These are the two side walls of a hand winch's strap drum on a boat trailer.

- The drum's barrel is 45 mm in diameter, with a 22 mm spigot at each end. The wall lies against the shoulder between them and is joined to the barrel for good, from outside.
- The strap is 50 mm wide. Fully wound, its coil reaches 53.5 mm from the drum's axis.
- An M8 screw through both walls, 29.5 mm from the axis, anchors the strap. Run right out, the strap can pull it with 4 kN.
- The drum's gear, 8 mm thick with a plain 22.2 mm bore, goes onto one spigot after the wall and lies flat against it.
- The crank shaft lies 72 mm from the drum's axis and carries a 23 mm spacer between the walls' rims.
- On the shaft, a pinion passes 3.5 mm outside the shoulder at one end and a ratchet 4.5 mm outside it at the other. Shaft and drum can drift 1 mm toward each other.
- Splashed with salt water. 2,000 a year.

Two neighbours bound the disc. The coil needs more than 53.5 mm of radius, and the shaft's spacer allows less than 72 - 11.5 = 60.5 mm. At 118 mm diameter the flange stands 5.5 mm above the full coil and clears the spacer by 1.5 mm.

Thickness is bounded as well. The pinion leaves 3.5 mm, less 1 mm of drift, so 2 mm sheet clears by 0.5 mm at worst. That is enough for the strap's screw: half of 4 kN on an 8 × 2 mm bearing area is 125 MPa, within S235.

The flange is laser-cut with a 22.2 mm bore to slip on the spigot and a 9 mm hole for the screw. It is welded to the barrel and zinc-plated with the drum. The same disc fits both ends, turned over.

The weld lies in a 1.5 mm × 45° chamfer, countersunk in the bore's outer face after cutting. On a plain disc a bead would hold the gear off the wall, as the gear's bore leaves only 0.1 mm round the spigot. At that end the weld is dressed flush with the wall, and clear of the spigot, before the gear goes on.

So small a weld is enough. Its throat of about 1 mm gives 69 mm² round the 22 mm spigot. Half of the strap's 4 kN, acting at 29.5 mm, is a torque of 59 N·m, which puts 78 MPa on the weld, and the direct pull adds 29 MPa. The sum of 107 MPa is below S235's shear yield of about 136 MPa.

The part in OpenSCAD (millimetres):

```openscad
// Drum flange.

$fn = 96;

CLEAR_8 = 9;  // clearance hole, ISO 273
BARREL_D = 22;
FLANGE_D = 118;
FLANGE_T = 2;
WELD_CHAMFER = 1.5;  // the weld round the spigot lies in it, flush, so that the gear lies flat on the wall
DRUM_D = 45;
PIN_D = 12;
STRAP_PIN = (DRUM_D + PIN_D) / 2 + 1;  // the strap's loop lies on the barrel, which bears the turns wound over it; this is also the first turn's radius

bore_r = BARREL_D / 2 + 0.1;
eps = 0.01;

difference() {
    cylinder(h = FLANGE_T, d = FLANGE_D, $fn = 192);

    // the bore, chamfered at the top
    translate([0, 0, -eps])
        cylinder(h = FLANGE_T + 2 * eps, r = bore_r);
    translate([0, 0, FLANGE_T - WELD_CHAMFER])
        cylinder(h = WELD_CHAMFER + eps, r1 = bore_r, r2 = bore_r + WELD_CHAMFER + eps);

    // the screw hole
    translate([STRAP_PIN, 0, -eps])
        cylinder(h = FLANGE_T + 2 * eps, d = CLEAR_8);
}
```
